An exoskeleton's shank changes length by hand over 100 mm: a flat piece carries the ankle and slides along one face of the shank tube. Datum: ankle axis, y up the leg, in mm.

- Tube: 50 wide; the piece must be guided sideways on it, and nothing may stand up into its running face.
- Ankle bearing, on the other face: axle M16×1 at the datum; two M5 screws at (±14, 27), put in from the tube's side; 6 mm dowels at (−11, 41) and (19, 15) on the left leg, mirrored on the right.
- Stop pin M5 at (0, 120), reaching into the tube's slot.
- Clamp collar: M5 at (0, 77) and (0, 99).
- Load: 1,000 N up the leg, 83 mm from the tube's face on the ankle's side, and up to 152 ahead of the datum.
- One piece for both legs; 100 a year.

Below the collar this piece carries the leg alone. The load acts 79 mm from the middle of its thickness, so it bends under 79 Nm. At 55.3 × 8.5 mm the plate alone has 666 mm³, which would give 119 MPa. But the lips' edges lie furthest from the bending axis: with the lips the section has 4,930 mm⁴, and at 10.7 mm to those edges that leaves 460 mm³, or 172 MPa. With the load 152 mm ahead, bending in its own plane adds 29 MPa. 7075 takes that with room for the holes, and 8.5 mm also gives the axle's M16×1 thread its length.

Two lips, 2.5 mm thick and 7 mm deep, guide it on the tube with 0.15 mm a side. It reaches up to 178 mm, beyond the stop pin, so that the lips steer over a long stretch. The ankle's screws are countersunk from the tube's side and stay below the running face.

Four dowel holes instead of two make one piece fit either leg. A pocket near the top, 5.5 mm deep, saves weight.

It is milled from flat bar and painted, with the running faces masked so that the fit stays true.

The part in FreeCAD (millimetres):

```python
"""Shank slider. About the ankle; its lips run on the tube."""

import FreeCAD as App
import Part
from FreeCAD import Vector

SHANK = 440
TUBE = (50, 30)
TUBE_Z = 20
SLIDER_Z, SLIDER_T, SLIDER_TOP = TUBE_Z + TUBE[1], 8.5, -262
SLIDE_PIN_Y = -320
COLLAR_Y = -352
COLLAR_PITCH = 22
AXLE_THREAD = 16
ANKLE_SCREWS = [(-14, 27), (14, 27)]
ANKLE_DOWELS = [(-11, 41), (19, 15)]
DOWEL_D = 6
CLEAR = {2.5: 2.9, 3: 3.4, 4: 4.5, 5: 5.5, 6: 6.6, 8: 9}  # ISO 273, medium
Z = Vector(0, 0, 1)


def seats(points, z, out):
    """Where a screw bears or a hole begins: out points out of the work."""
    return [(Vector(x, y, z), out) for x, y in points]


def block(x0, x1, y0, y1, z0, z1, r=0):
    box = Part.makeBox(x1 - x0, y1 - y0, z1 - z0, Vector(x0, y0, z0))
    if r:
        upright = [e for e in box.Edges if e.BoundBox.ZLength > (z1 - z0) / 2]
        box = box.makeFillet(r, upright)
    return box


def drilled(places, d, depth):
    return [Part.makeCylinder(d / 2, depth, at, -out) for at, out in places]


def bored(places, d, depth, mouth):
    """A seat with its lead-in."""
    cones = [Part.makeCone(d / 2 + mouth, d / 2 - 0.2, mouth + 0.2, at, -out) for at, out in places]
    return drilled(places, d, depth) + cones


def countersunk(places, size, depth):
    """For ISO 10642."""
    return bored(places, CLEAR[size], depth, (2.24 * size - CLEAR[size]) / 2)


COLLAR_SCREWS = [(0, -COLLAR_PITCH / 2), (0, COLLAR_PITCH / 2)]

half, top = TUBE[0] / 2 + 0.15, SLIDER_Z + SLIDER_T
part = block(-half - 2.5, half + 2.5, -14, SHANK + SLIDER_TOP, SLIDER_Z - 7, top, 2)
part = part.cut(block(-half, half, -30, 250, SLIDER_Z - 7, SLIDER_Z))
part = part.cut(block(-18, 18, 130, 170, SLIDER_Z, top - 3, 6.2))

holes = countersunk(seats(ANKLE_SCREWS, SLIDER_Z, -Z), 5, SLIDER_T)
holes += drilled(seats([(0, 0)], top, Z), AXLE_THREAD, SLIDER_T)  # M16x1
holes += drilled(seats([(k * x, y) for x, y in ANKLE_DOWELS for k in (-1, 1)], top, Z), DOWEL_D, SLIDER_T)  # a pair for either hand
holes += drilled(seats([(0, SHANK + SLIDE_PIN_Y)] + [(x, SHANK + COLLAR_Y + y) for x, y in COLLAR_SCREWS], top, Z), 5, SLIDER_T)  # M5
for hole in holes:
    part = part.cut(hole)

result = part.removeSplitter()
Part.show(result)
```
